- This is the locking leaf of a double door on an outdoor equipment cabinet. It keeps rain and spray off the controls, and holds the other leaf shut.
- Datum: the opening's lower corner on the other leaf's side. The opening is 1,150 wide and 625 high, in flat sheet.
- The other leaf ends 573 from the datum and lies in the same plane, outside the frame. A tab welded to its back, 3 thick, reaches 23 behind this leaf, from 143 to 443 high; by it this leaf holds the other shut.
- Two weld-on torque hinges, 3 Nm each, stand at the far edge, centred 78 and 518 high, with their axis at 1,172. Their tails lie on the leaf.
- A snap-in swing handle needs a 40 x 110 cut-out in 3 mm sheet, centred 645 across and 293 up.
- Used on both sides of the vehicle, with the hinges always to the rear.
- Opened by hand, by 110 degrees; 24 a year.

A leaf that sheds water, carries a handle and holds its neighbour shut can be a flat sheet. The handle snaps into 3 mm, so that sets the thickness. S235 is cheap, takes the hinges' welds and is painted.

The leaf is 588 x 655. It laps the frame by 15 at top, bottom and hinge side, which covers the gap without a folded rim. Toward the other leaf it leaves 4 mm, so that neither catches the other as it swings. With a tab 300 long on the other leaf, that gap lets rain and spray in above and below it, over 325 of the opening's 625. The tab's designer is therefore asked to make it 619 long, from 3 to 622 high: it then backs the gap and clears the frame by 3 at each end, where only a hole of 4 x 3 stays open. The other leaf must then be hung straight in from outside, since a lift would catch the tab on the frame. This leaf suits the longer tab as it is: the handle's cut-out begins 25 beyond the tab's edge. The hinge edge stops 7 short of the hinge's axis, where the sheet meets the round knuckle.

At about 9 kg it is light enough for two hinges. The corners have a 4 mm radius, since people brush past them. The cut-out's corners have 3.

With no bends and no countersinks, the sheet has no inner or outer face. Turned over, the same piece fits the other side of the vehicle.

The part in OpenSCAD (millimetres):

```openscad
// Cabinet lock door. x runs to the rear from the cabinet's front wall, y up from the ground; the brief's datum lies at x = 80, y = 1407.

$fn = 96;

SKIN = 3;
CABINET_DOOR = [65, 1245, 1392, 2047];  // both leaves together: x from, x to, y from, y to
LOCK_CUT = [40, 110];
eps = 0.01;

module rounded_square(size, radius) {
    offset(r = radius)
        square([size.x - 2 * radius, size.y - 2 * radius], center = true);
}

module span(x0, x1, y0, y1, radius) {
    translate([(x0 + x1) / 2, (y0 + y1) / 2])
        rounded_square([x1 - x0, y1 - y0], radius);
}

DOOR_SPLIT = (CABINET_DOOR[0] + CABINET_DOOR[1]) / 2;
CABINET_LOCK = [DOOR_SPLIT + 70, 1700];

module lock_cut(at) {
    translate([at.x, at.y, -eps])
        linear_extrude(SKIN + 2 * eps)
            rounded_square(LOCK_CUT, 3);
}

difference() {
    linear_extrude(SKIN)
        span(DOOR_SPLIT + 2, CABINET_DOOR[1], CABINET_DOOR[2], CABINET_DOOR[3], 4);
    lock_cut(CABINET_LOCK);
}
```
